- The inner end of a folding rotor arm. Datum: its butting face, on the arm's axis; x outward, z up, in mm.
- The frame's ring meets this face. It has a lug 14 wide that reaches to x = 10.9, with a 4 mm pivot pin, 22 long, along y at x = 6, z = −13, and a tab 8 wide and 4 long at the top. The arm swings down 86°, where the lug's underside stops it. The pin is a slotted spring pin, whose friction keeps a hanging arm from swinging.
- A lock collar, 38.4 inside with a 33.2 lip, slides along the socket and pulls it inward with 1.6 kN.
- A stop ring, 33.1 inside, clamps at x = 53 to 70, with a 3 mm cross pin along y at x = 61.
- The arm tube is 30 outside. Three leads with a 16 × 8.4 plug pass through, gripped by a rubber bush.
- Load: 142 N upward at x = 412.
- Outdoors. Yearly need: 800.

Nearly every surface is round about the arm's axis, so I turn the socket from 7075 and mill only the hinge details.

The flange is 38.2 mm across and 18 long, and leaves a 2.6 mm shoulder for the collar's lip. The neck behind it is 33 mm. The tube sits in a 30.2 mm bore from x = 16 to 70, so 54 mm of length is bonded with a 0.1 mm gap. Just behind the flange, the neck alone would see 142 N × 394 mm / 1,053 mm³ = 53 MPa.

The front bore narrows to 24 mm. It stops the tube, seats the rubber bush and still passes the plug.

A fork 14.2 mm wide fits over the lug, and an 8.2 mm notch takes the tab. Both have chamfered mouths. The ears are rounded at 5.8 mm so that they swing past the ring. One ear has a 6 mm recess where the pivot pin goes in.

The part in FreeCAD (millimetres):

```python
"""Arm socket."""

import FreeCAD as App
import Part
from FreeCAD import Vector

PIVOT_X, PIVOT_Z = 6, -13
LEAD_IN = 0.5
TUBE_D = 30
LUG_W = 14
TAB_W = 8
NOTCH_DEPTH = 4.3
PIVOT_D = 4
PIVOT_SEAT_D, PIVOT_SEAT_Y = 6, 11.5
FLANGE_D, FLANGE_L, NECK_D, SOCKET_L, SOCKET_BORE, TUBE_START = 38.2, 18, 33, 70, 24, 16
FORK_PLAY = 0.1
FORK_DEPTH = 11
EAR_R = 5.8
TUBE_BOND = 0.2
CROSS_PIN_D, CROSS_PIN_X = 3, 61


def both_sides(points):
    return [*points, *[(x, -y) for x, y in reversed(points)]]


def polygon(points):
    """A closed face in the XY plane."""
    corners = [Vector(x, y, 0) for x, y in points]
    return Part.Face(Part.makePolygon(corners + corners[:1]))


def bore(place, d, depth):
    """A round hole that starts at the place and runs along -Y."""
    return Part.makeCylinder(d / 2, depth, place, Vector(0, -1, 0))


def lead_in(place, d, size=LEAD_IN):
    """A chamfer at the mouth of a bore."""
    return Part.makeCone(d / 2 + size, d / 2 - size, 2 * size, place, Vector(0, -1, 0))


seat = (TUBE_D + TUBE_BOND) / 2
half_section = polygon([
    (0, SOCKET_BORE / 2), (0, FLANGE_D / 2 - 0.3), (0.3, FLANGE_D / 2), (FLANGE_L, FLANGE_D / 2),
    (FLANGE_L, NECK_D / 2), (SOCKET_L - 0.5, NECK_D / 2), (SOCKET_L, NECK_D / 2 - 0.5),
    (SOCKET_L, seat + 0.3), (SOCKET_L - 0.3, seat), (TUBE_START, seat), (TUBE_START, SOCKET_BORE / 2),
])
socket = half_section.revolve(Vector(0, 0, 0), Vector(1, 0, 0), 360)

# fork for the lug, notch for the tab
for width, depth, side in ((LUG_W, FORK_DEPTH, -1), (TAB_W, NOTCH_DEPTH, 1)):
    y = width / 2 + FORK_PLAY
    slot = polygon(both_sides([(depth, y), (LEAD_IN, y), (0, y + LEAD_IN)]))
    socket = socket.cut(slot.extrude(Vector(0, 0, side * FLANGE_D)))

# the ears are rounded to swing past the ring
corner = Part.makeBox(2 * EAR_R, 2 * FLANGE_D, 2 * EAR_R,
                      Vector(-EAR_R, -FLANGE_D, PIVOT_Z - 2 * EAR_R))
ear = Part.makeCylinder(EAR_R, 2 * FLANGE_D, Vector(EAR_R, -FLANGE_D, PIVOT_Z), Vector(0, 1, 0))
socket = socket.cut(corner.cut(ear))

pivot = Vector(PIVOT_X, PIVOT_SEAT_Y, PIVOT_Z)
socket = socket.cut(bore(pivot + Vector(0, FLANGE_D, 0), PIVOT_SEAT_D, FLANGE_D))
socket = socket.cut(bore(pivot, PIVOT_D, FLANGE_D))
socket = socket.cut(lead_in(pivot, PIVOT_D))
socket = socket.cut(bore(Vector(CROSS_PIN_X, FLANGE_D / 2, 0), CROSS_PIN_D + 0.1, FLANGE_D))

result = socket.removeSplitter()
Part.show(result)
```
